- Joins a plastic mop plate to a steel drive shaft; the plate is moulded round it.
- Datum: z = 0 at the underside of the shaft's lower ball bearing. The hub must bear on that bearing's inner ring only, which is 8 mm inside and 10.6 mm outside.
- Shaft: round, 7.94 mm, down to z = -9; then a hexagon, 6.94 mm across flats, to its end at z = -18, with an M4 thread in the end.
- The plate surrounds the hub from z = -6 to -18.5 and has a boss 21.5 mm across.
- A felt ring with a 12.6 mm bore rubs on the hub from z = -2.5 to -4.5. The housing round it has a 13.8 mm bore.
- The joint can be undone for service and must not loosen as plastic creeps.
- 1 N m torque, 3.1 N m tilting moment; water and detergent.
- 120,000 a year.

A hexagonal hole under a round one is slow to cut but easy to press round a stepped core rod. At 120,000 a year a pressing die pays, so the hub is sintered from stainless steel and sized.

The upper 9.5 mm of the hole is 8.00 mm round and centres the hub on the shaft. Below it a 7.00 mm hexagon takes the torque. Both leave 0.06 mm of play, so the hub slides on by hand.

Outside, a hexagon 16 mm across flats with 2 mm corner radii keys the hub into the plate. The radii spare the plastic sharp notches. Plastic covers both ends of the hexagon, so the plate can't slide off.

The neck is 12.8 mm, a light rub in the felt and 0.5 mm clear of the housing. Its top narrows to 10.2 mm to touch only the inner ring. The lower end comes through to the plate's underside, where a screw's washer bears on it: the clamp runs through metal alone.

The model, in FreeCAD:

```python
"""Plate hub. Z points up as in the brief, but z = 0 lies 38 mm below the brief's datum: the bearing's underside is at z = 38 here."""

import math
import FreeCAD as App
import Part
from FreeCAD import Vector

PILE_T, FILLING_T, BACKING_T = 3, 3, 1
RIM_PROUD = 0.5
BACKING_Z = RIM_PROUD + PILE_T + FILLING_T
TANK_H = 12
TANK_Z = BACKING_Z + BACKING_T
BOSS_TOP = 32
PLATE_Z = TANK_Z + TANK_H
HUB_AF, HUB_NECK, HUB_FACE, HUB_COVER = 16, 12.8, 10.2, 2
HEX_AF = 7
HEX_TOP = 28.5
WORM_Z = 51
BOX_ROOM = 8
BEARING_BORE = 8
BEARING_W = 5
HUB_TOP = WORM_Z - BOX_ROOM - BEARING_W


def lead_in(x, y, mouth, way, d, size=0.4):
    """The chamfer at the mouth of a hole that runs in along way."""
    return Part.makeCone(d / 2 + size, d / 2, size, Vector(x, y, mouth), Vector(0, 0, way))


def turned(corners):
    """A round body about Z, from the radii and heights of its outline."""
    points = [Vector(r, 0, z) for r, z in corners]
    face = Part.Face(Part.makePolygon(points + points[:1]))
    return face.revolve(Vector(0, 0, 0), Vector(0, 0, 1), 360)


def hexagon(af, z0, z1):
    """A hexagonal prism about Z, af across its flats, with a corner on +x."""
    r = af / 2 / math.cos(math.radians(30))
    points = [Vector(r * math.cos(math.radians(60 * i)), r * math.sin(math.radians(60 * i)), z0) for i in range(6)]
    return Part.Face(Part.makePolygon(points + points[:1])).extrude(Vector(0, 0, z1 - z0))


def hub_key(z0, z1):
    """The hexagon by which the plate holds its hub."""
    key = hexagon(HUB_AF, z0, z1)
    upright = [e for e in key.Edges if e.BoundBox.ZLength > (z1 - z0) / 2]
    return key.makeFillet(2, upright)


def hub_body():
    low, high, neck, face = PLATE_Z + HUB_COVER, BOSS_TOP - HUB_COVER, HUB_NECK / 2, HUB_FACE / 2
    core = turned([(0, PLATE_Z), (neck, PLATE_Z), (neck + 0.3, low), (neck, low), (neck, HUB_TOP - 0.8), (neck - 0.15, HUB_TOP - 0.8), (face, HUB_TOP), (0, HUB_TOP)])
    return hub_key(low, high).fuse(core)


def hub_socket(z0, z1):
    """A hexagon for the torque, and above it a round pilot."""
    # The cylinder's seam is turned to a flat, away from the hexagon's corners
    bore = Part.makeCylinder(BEARING_BORE / 2, HEX_TOP - z0, Vector(0, 0, z0))
    bore.rotate(Vector(0, 0, 0), Vector(0, 0, 1), 30)
    pilot = Part.makeCylinder(BEARING_BORE / 2, z1 - HEX_TOP, Vector(0, 0, HEX_TOP))
    return hexagon(HEX_AF, z0, HEX_TOP).common(bore).fuse(pilot)


def make_plate_hub():
    hub = hub_body().cut(hub_socket(PLATE_Z, HUB_TOP))
    return hub.cut(lead_in(0, 0, HUB_TOP, -1, BEARING_BORE, 0.3))


result = make_plate_hub()
Part.show(result)
```
